Carrier for the electronics in the base of a laboratory instrument. Datum: turntable axis in plan, the carrier's underside z = 0, +x rearward.

- Hangs from M4 threads at (155, ±125), and shares the rear feet's M4 threads at (295, ±125). Comes out downward.
- Power supply, M3 at x 184 and 264, y 62 and 106.
- Two boards, undersides at z 8, M3 at (156 and 308, -112 and -22), (298, -67), (156 and 308, -7 and 43), (236, 43).
- Supply fan, 50 square, axis y 84, z 35, front face at x 145, screws 40 apart.
- Rear connectors at x 325: mains inlet 47.5 x 28 at y 84, z 39, screws 60 apart; four 13 mm sockets at y -101, -85, -69, -53, z 16.1; a USB pair at y -36, z 17.6.
- Two M4 earth studs at (288, 108) and (288, 66).
- Room: x from 140, y ±138, z up to 71. The cover's side flanges, z 2 to 4, reach in to y ±118; from x 320 to 325 they are notched out to y ±136.
- Supply air must escape rearward.
- 250 a year.

Everything here hangs off one floor, so I make it from one 2 mm sheet of 5052-H32, laser-cut and bent. The connector wall is bent up from the floor at x 325. Board holes and socket openings then come from the same flat blank, with only one bend between them.

The fan needs a second upright face. I bend a 58 mm wide tab out of the floor's front edge, 64 mm high, with a 46 mm air hole. The floor is cut away 2 mm beyond the tab on each side, so the bend doesn't tear into it.

The sheet is 271 mm wide. The connector wall has to pass the 272 mm notch in the cover's flanges, which leaves only 0.5 mm on each side for lowering it out, so it must come down straight. The wall ends at 70.7 mm, just under the 71 mm limit. Thirteen upright slots of 22 by 4 mm above the sockets let the air out. The board holes are 4.2 mm for pressed-in standoffs, so no loose nuts lie under live boards.

CAD program (build123d, mm):

```python
"""Tray. Carries supply and boards, with the connector wall and the fan's tab bent up from it. It comes out downward."""

from math import radians, sin, tan
from build123d import *

def at_height(places, z):
    return [(p[0], p[1], z) for p in places]


def mirrored(*places):
    """Each place on the near side and on the far side."""
    return [(p[0], side * p[1], *p[2:]) for side in (-1, 1) for p in places]


DOWN = (0, 0, -1)
FRONT = (-1, 0, 0)
REAR = (1, 0, 0)
FAR = (0, 1, 0)
ON = (Align.CENTER, Align.CENTER, Align.MIN)
UNDER = (Align.CENTER, Align.CENTER, Align.MAX)
CLEAR = {3: 3.4, 4: 4.5, 5: 5.5}
CLINCH_HOLE = {3: 4.2, 4: 5.4}
FOOT_H = 5
PLATE_T = 2
DECK_Z = 78
BASE_REAR = 325
FLOOR_HALF = 135.5
REAR_FEET = mirrored((295, 125))
TRAY_SCREWS = mirrored((155, 125))
TRAY_X = 140
SUPPLY_AT = (224, 84)
SUPPLY_SCREWS = [(SUPPLY_AT[0] + x, SUPPLY_AT[1] + y) for x, y in mirrored((-40, 22), (40, 22))]
SUPPLY_FAN_AT, FAN_TAB_HALF = (143, SUPPLY_AT[1], 40), 29
INLET_Y, INLET_Z, INLET_CUTOUT, INLET_PITCH = 84, 44, (47.5, 28), 60  # IEC 60320 C14 module
EARTH_AT = (288, 108)
TRAY_BOND = (288, 66)
REAR_VENTS = [(y, 58) for y in range(-100, 21, 10)]
BOARD_T, BOARD_Z = 1.6, 13
CONTROLLER_AT = (236, -67)
CONTROLLER_HOLES = mirrored((-80, 45), (72, 45)) + [(62, 0)]
HEATER_BOARD_AT = (236, 18)
HEATER_BOARD_HOLES = mirrored((-80, 25), (72, 25)) + [(0, 25)]
DIN_SOCKETS = (-34, -18, -2, 14)
USB_SOCKET = 31
DIN_AXIS = 6.5
OVEN_FRONT = -54
FAN_SIZE = 50
FAN_Z = 32
FAN_PITCH = 40
FAN_SCREWS = [(OVEN_FRONT, y * FAN_PITCH / 2, FAN_Z + z * FAN_PITCH / 2) for y in (-1, 1) for z in (-1, 1)]


class Profile(BaseSketchObject):
    """A polygon. A corner (x, y, r) is rounded by r, or chamfered by -r if r is negative."""

    def __init__(self, *corners, mode=Mode.ADD):
        points, edges, ends = [Vector(c[0], c[1]) for c in corners], [], []
        for k, (p, corner) in enumerate(zip(points, corners)):
            r = corner[2] if len(corner) > 2 else 0
            u, v = (points[k - 1] - p).normalized(), (points[(k + 1) % len(points)] - p).normalized()
            half = radians(u.get_angle(v)) / 2
            reach = r / tan(half) if r > 0 else -r
            ends.append((p + u * reach, p + v * reach, p + (u + v).normalized() * (r / sin(half) - r) if r > 0 else None))
        for (a, b, middle), following in zip(ends, ends[1:] + ends[:1]):
            if (a - b).length > 1e-6:
                edges.append(Edge.make_line(a, b) if middle is None else Edge.make_three_point_arc(a, middle, b))
            if (following[0] - b).length > 1e-6:
                edges.append(Edge.make_line(b, following[0]))
        face = Face(Wire(edges))
        super().__init__(face if face.normal_at().Z > 0 else -face, mode=mode)


class Bent(Profile):
    """The section of a bent sheet along its outside corners, turning left. The inside radius is one thickness, or a corner's third number."""

    def __init__(self, t, *path):
        points = [Vector(p[0], p[1]) for p in path]
        lefts = [Vector(0, 0, 1).cross(b - a).normalized() for a, b in zip(points, points[1:])]
        outside, inside = [], []
        for k, p in enumerate(points):
            m, n = lefts[max(k - 1, 0)], lefts[min(k, len(lefts) - 1)]
            q = p + (m + n) * (t / (1 + m.dot(n)))
            r = (path[k][2] if len(path[k]) > 2 else t) if 0 < k < len(lefts) else 0
            outside.append((p.X, p.Y, r and r + t))
            inside.append((q.X, q.Y, r))
        super().__init__(*outside, *inside[::-1])


def facing(point, way):
    """The place at a point whose z axis looks that way."""
    return Location(Plane(origin=tuple(point), z_dir=tuple(way)))


def drill(places, way, d, depth, point=False, mode=Mode.SUBTRACT):
    """Holes from places on a face that looks that way."""
    with Locations(*(facing(p, way) for p in places)):
        Cylinder(d / 2, depth, align=UNDER, mode=mode)
        if point:
            with Locations(Location((0, 0, -depth), (180, 0, 0))):
                Cone(d / 2, 0, d / 2 * tan(radians(20)), align=ON, mode=mode)


def block(x, y, z, mode=Mode.ADD):
    """A box between two limits on each axis."""
    with Locations((min(x), min(y), min(z))):
        Box(abs(x[1] - x[0]), abs(y[1] - y[0]), abs(z[1] - z[0]), align=(Align.MIN,) * 3, mode=mode)


def shifted(places, by):
    return [(p[0] + by[0], p[1] + by[1]) for p in places]


BOARD_STANDOFFS = shifted(CONTROLLER_HOLES, CONTROLLER_AT) + shifted(HEATER_BOARD_HOLES, HEATER_BOARD_AT)
INLET_SCREWS = [(BASE_REAR, INLET_Y + s * INLET_PITCH / 2, INLET_Z) for s in (-1, 1)]
SOCKET_Z = BOARD_Z + BOARD_T
SUPPLY_FAN_SCREWS = [(SUPPLY_FAN_AT[0], SUPPLY_FAN_AT[1] + y, SUPPLY_FAN_AT[2] + z - FAN_Z) for _, y, z in FAN_SCREWS]

fan_x, fan_y, fan_z = Vector(SUPPLY_FAN_AT) - Vector(0, 0, FOOT_H)
root = fan_x + 2 * PLATE_T + 1
with BuildPart() as plate:
    with BuildSketch(Plane.XZ):
        Bent(PLATE_T, (TRAY_X + 0.3, 0), (BASE_REAR, 0), (BASE_REAR, DECK_Z - PLATE_T - FOOT_H - 0.3))
    extrude(amount=FLOOR_HALF, both=True)
    block((TRAY_X, root), (fan_y - FAN_TAB_HALF - PLATE_T, fan_y + FAN_TAB_HALF + PLATE_T), (0, PLATE_T), Mode.SUBTRACT)
    with BuildSketch(Plane.XZ.offset(-fan_y)):
        Bent(PLATE_T, (fan_x, fan_z + FAN_TAB_HALF), (fan_x, 0), (root, 0))
    extrude(amount=FAN_TAB_HALF, both=True)
    drill([(fan_x, fan_y, fan_z)], FRONT, FAN_SIZE - 4, PLATE_T)
    drill([(x, y, z - FOOT_H) for x, y, z in SUPPLY_FAN_SCREWS], FRONT, CLEAR[3], PLATE_T)
    drill(at_height(TRAY_SCREWS + REAR_FEET, 0), DOWN, CLEAR[4], PLATE_T)
    drill(at_height(SUPPLY_SCREWS, 0), DOWN, CLEAR[3], PLATE_T)
    drill(at_height(BOARD_STANDOFFS, 0), DOWN, CLINCH_HOLE[3], PLATE_T)
    drill(at_height([EARTH_AT, TRAY_BOND], 0), DOWN, 4, PLATE_T)
    with BuildSketch(Plane((BASE_REAR, 0, -FOOT_H), x_dir=FAR, z_dir=REAR)):
        with Locations((INLET_Y, INLET_Z)):
            RectangleRounded(*INLET_CUTOUT, 1)
        with Locations(*(p[1:] for p in INLET_SCREWS)):
            Circle(CLINCH_HOLE[3] / 2)
        with Locations(*((CONTROLLER_AT[1] + y, SOCKET_Z + DIN_AXIS) for y in DIN_SOCKETS)):
            Circle(6.5)
        with Locations((CONTROLLER_AT[1] + USB_SOCKET, SOCKET_Z + 8)):
            RectangleRounded(16, 17, 1)
        with Locations(*REAR_VENTS):
            SlotOverall(22, 4, rotation=90)
    extrude(amount=-PLATE_T, mode=Mode.SUBTRACT)

result = plate.part
```
